- Takes torque from a reducer's shaft to a roller chain that drives a vehicle's wheel.
- Shaft: 20 mm, 32 mm long from its shoulder (the datum), with a key 6 x 6 x 28 sunk 3.5 deep.
- An end screw with a 28 mm washer clamps the sprocket against the shoulder.
- Chain: 08B-1 (12.7 pitch, 8.5 rollers), 21 teeth, middle plane 25 mm from the shoulder.
- In the way: a fixed ring with a 50 mm hole. Its screw heads reach 40 mm from the axis and end 14.4 mm from the shoulder.
- The case's wall is 51 mm from the axis.
- Peak torque 111 N m, in both directions; chain pull 2.6 kN.
- Runs in grease, in a closed case.
- 120 a year.

The chain runs 25 mm out, beyond a fixed ring, so the teeth can't sit next to the shoulder. A 36 mm hub reaches through the ring's 50 mm hole, and the toothed disc stands near its outer end, 7 mm clear of the screw heads.

The hub is 32.5 long, half a millimetre more than the shaft, so the washer clamps the sprocket and not the shaft's end. Above the keyway 5 mm of hub remain. At peak torque the key's side sees 111 N m / 10 mm = 11 kN on 2.5 x 22 mm, about 200 MPa, which C45 bears for short spells.

The blank is turned and its keyway broached. The 7.2 mm thick teeth are milled and induction hardened against wear from the rollers, and the bore is ground last, so that it runs true after hardening. The disc has seven 14 mm holes.

CAD program (FreeCAD, mm):

```python
"""Drive sprocket."""

import math
import FreeCAD as App
import Part
from FreeCAD import Vector


def sin(degrees):
    return math.sin(math.radians(degrees))


def cos(degrees):
    return math.cos(math.radians(degrees))


def ring(diameter, count, first=0):
    """Places on a pitch circle."""
    return [(diameter / 2 * cos(first + 360 * k / count), diameter / 2 * sin(first + 360 * k / count)) for k in range(count)]


LEAD_IN = 0.5
CHAIN_PITCH = 12.7
SEAT_R = 4.35
TOOTH_T = 7.2
DRIVE_TEETH = 21
DRIVE_SPROCKET_D = 90
WEB_HOLES = ring(52, 7, 180)
WEB_HOLE_D = 14
CHAIN_W = 306
REDUCER_SHAFT = 20
DRIVE_SPROCKET_W = 281
DRIVE_SPROCKET_L = 32.5
DRIVE_KEY = (6, 6, 28, 3.5)


def stepped(steps, z, edge=LEAD_IN):
    """The outside of a shaft as (radius, z), from (diameter, end) steps that start at z; every outer corner is chamfered."""
    points = []
    for k, (d, end) in enumerate(steps):
        rises = k == 0 or d - steps[k - 1][0] > 2 * edge
        falls = k == len(steps) - 1 or d - steps[k + 1][0] > 2 * edge
        points += [(d / 2 - edge, z), (d / 2, z + edge)] if rises else [(d / 2, z)]
        points += [(d / 2, end - edge), (d / 2 - edge, end)] if falls else [(d / 2, end)]
        z = end
    return points


def bored(steps, z, edge=LEAD_IN):
    """The inside of a sleeve, likewise."""
    return [(-r, h) for r, h in stepped([(-d, end) for d, end in steps], z, edge)]


DRIVE_TEETH_Z = CHAIN_W - DRIVE_SPROCKET_W - TOOTH_T / 2
DRIVE_SPROCKET_OUT = stepped([(36, DRIVE_TEETH_Z), (DRIVE_SPROCKET_D, DRIVE_TEETH_Z + TOOTH_T), (36, DRIVE_SPROCKET_L)], 0, 1)
DRIVE_SPROCKET_IN = bored([(REDUCER_SHAFT, DRIVE_SPROCKET_L)], 0)


def half_section(outside, inside):
    """What a turned piece is revolved from."""
    points = [Vector(r, 0, z) for r, z in [*outside, *inside[::-1]]]
    return Part.Face(Part.makePolygon([*points, points[0]]))


def holes(z, spots, d, depth):
    return [Part.makeCylinder(d / 2, depth, Vector(x, y, z - depth)) for x, y in spots]


def keyway_top(key, bore):
    return bore / 2 + key[1] - key[3] + 0.3


def keyway(key, bore, length):
    return Part.makeBox(keyway_top(key, bore), key[0], length, Vector(0, -key[0] / 2, 0))


def pitch_radius(teeth):
    return CHAIN_PITCH / 2 / sin(180 / teeth)


def tooth_gaps(teeth, z=0):
    """The roller seats and flanks of a sprocket, with a gap on +X."""
    flank, reach, r = 27, 5.5, pitch_radius(teeth)
    x, y = r - SEAT_R * sin(flank), SEAT_R * cos(flank)
    start, end = Vector(x, y, z), Vector(x, -y, z)
    seat = Part.Arc(start, Vector(r - SEAT_R, 0, z), end).toShape()
    flanks = Part.makePolygon([
        end,
        Vector(x + reach * cos(flank), -y - reach * sin(flank), z),
        Vector(x + reach * cos(flank), y + reach * sin(flank), z),
        start,
    ])
    gap = Part.Face(Part.Wire([seat, *flanks.Edges]))
    return [gap.rotated(Vector(0, 0, 0), Vector(0, 0, 1), 360 * k / teeth) for k in range(teeth)]


def sprocket(outside, inside, teeth, teeth_z, key, bore):
    body = half_section(outside, inside).revolve(Vector(0, 0, 0), Vector(0, 0, 1), 360)
    gaps = [gap.extrude(Vector(0, 0, TOOTH_T)) for gap in tooth_gaps(teeth, teeth_z)]
    return body.cut(gaps).cut(keyway(key, bore, outside[-1][1]))


part = sprocket(DRIVE_SPROCKET_OUT, DRIVE_SPROCKET_IN, DRIVE_TEETH, DRIVE_TEETH_Z, DRIVE_KEY, REDUCER_SHAFT)
part = part.cut(holes(DRIVE_TEETH_Z + TOOTH_T, WEB_HOLES, WEB_HOLE_D, TOOTH_T))

result = part.removeSplitter()
Part.show(result)
```
